This hub carries an optical disc on the rear end of a motor shaft and clamps the bearing there. Stations count from the housing's rear face, positive rearward.

- Shaft: stub Ø6.99 ending at 5, with an M3 thread in its end for an M3 × 10 cap screw whose head sits at 9.5. The screw is 316 stainless steel, which is not magnetic.
- Bearing inner ring ends at −2; a shim 7 × 13 × 0.3 lies on it. The 0.3 is nominal: each motor's shim is picked by gauge, from 0.1 to 0.5 in steps of 0.02. The housing's hole there is Ø16.
- Glass disc 33 × 10 × 1, front face at 10.5; a ring magnet 14 × 10 × 1.5 lies behind it.
- A fixed glass plate stands 0.35 before the disc. The shaft's end play is 0.1. If the bearing fails, glass must not touch glass.
- Fixed metal round the hub comes in to a radius of 9.7 on one side; a circuit board begins at 14.5.
- The magnet's field must not be drawn into the shaft.
- 5,000 rpm; 20,000 a year.

The magnet rules out ordinary steel, and a round piece with close seats is quickly turned from 6061 bar.

The nose, Ø13, passes the Ø16 hole and presses on the shim. The Ø7 bore is 7.2 mm deep and stops 0.5 mm beyond the shaft's end, so the screw's whole pull goes through shim and bearing ring.

Behind the nose a Ø18.4 collar stands 0.15 mm from the housing, and the picked shim holds this gap to ±0.02 mm. At its least, 0.13 mm, it is more than the 0.1 mm end play, so the collar never rubs in service. At its most, 0.17 mm, it is less than the 0.35 mm before the glass, so after a bearing failure aluminium lands first. The collar also overlaps the hole by 1.2 mm all round and keeps bearing grease from the optics.

A Ø16 table carries the disc, and a Ø9.96 seat, 2.7 mm long, centres disc and magnet for bonding. The screw's head sinks 3.7 mm into it, above 4 mm of solid metal.

The model, in CadQuery:

```python
"""Encoder hub. Its collar keeps grease from the optics; should the bearing fail, it lands on the housing before the disc can touch the fixed glass plate.

z = 0 is the nose's front end, 1.7 before the housing's rear face, and z points to the rear. Names in _AT count from the motor's mounting face, 102 before the housing's rear face."""

import cadquery as cq

GLUE_LINE = 0.04
LEAD_IN = 0.3
STOCK = 0.5
CLEARANCE = {2: 2.4, 2.5: 2.9, 3: 3.4}  # ISO 273, medium
REAR_AT = 102
SPIGOT_EDGE = 0.2
TIE_SINK_D = 5.9
REAR_BEARING = (10, 26, 8)
REAR_BEARING_AT = 92
STUB_D = 7
SHAFT_END_AT = 107
SHIM_D = 13
SHIM_T = 0.3
STOP_GAP = 0.15
STOP_D, STOP_T, TABLE_D, CODE_AT, CODE_HUB_END_AT = 18.4, 1.5, 16, 112.5, 115.2
CODE_BORE = 10
CODE_SCREW = 3
CODE_SCREW_AT = 111.5
REAR_BEARING_END = REAR_BEARING_AT + REAR_BEARING[2]
CODE_HUB_AT = REAR_BEARING_END + SHIM_T
STOP_Z, TABLE_Z, CODE_HUB_L = REAR_AT + STOP_GAP - CODE_HUB_AT, CODE_AT - CODE_HUB_AT, CODE_HUB_END_AT - CODE_HUB_AT
CODE_SEAT_R = (CODE_BORE - GLUE_LINE) / 2
CODE_HUB_REAR = [(CODE_SEAT_R - SPIGOT_EDGE, CODE_HUB_L), (CODE_SEAT_R, CODE_HUB_L - SPIGOT_EDGE), (CODE_SEAT_R, TABLE_Z), (TABLE_D / 2, TABLE_Z), (TABLE_D / 2, STOP_Z + STOP_T), (STOP_D / 2, STOP_Z + STOP_T), (STOP_D / 2, STOP_Z)]
CODE_HUB_NOSE = [(SHIM_D / 2 - LEAD_IN, 0), (SHIM_D / 2, LEAD_IN), (SHIM_D / 2, STOP_Z), (STOP_D / 2, STOP_Z)]
CODE_HUB_DEPTH = SHAFT_END_AT + STOCK - CODE_HUB_AT
CODE_HUB_BORE = [(STUB_D / 2 + LEAD_IN, 0), (STUB_D / 2, LEAD_IN), (STUB_D / 2, CODE_HUB_DEPTH)]


def section(points):
    """A half section through the axis, to be revolved."""
    return cq.Workplane("XZ").polyline(points).close()


def within(contour):
    """What a boring cut takes: all between the contour and the axis."""
    return section([(0, contour[0][1]), *contour, (0, contour[-1][1])]).revolve(360, (0, 0, 0), (0, 1, 0))


result = (
    within([*CODE_HUB_NOSE, *CODE_HUB_REAR[-2::-1]])
    .cut(within(CODE_HUB_BORE))
    .faces(">Z")
    .workplane(origin=(0, 0, CODE_HUB_L))
    .cboreHole(CLEARANCE[CODE_SCREW], TIE_SINK_D, CODE_HUB_END_AT - CODE_SCREW_AT)
)
```
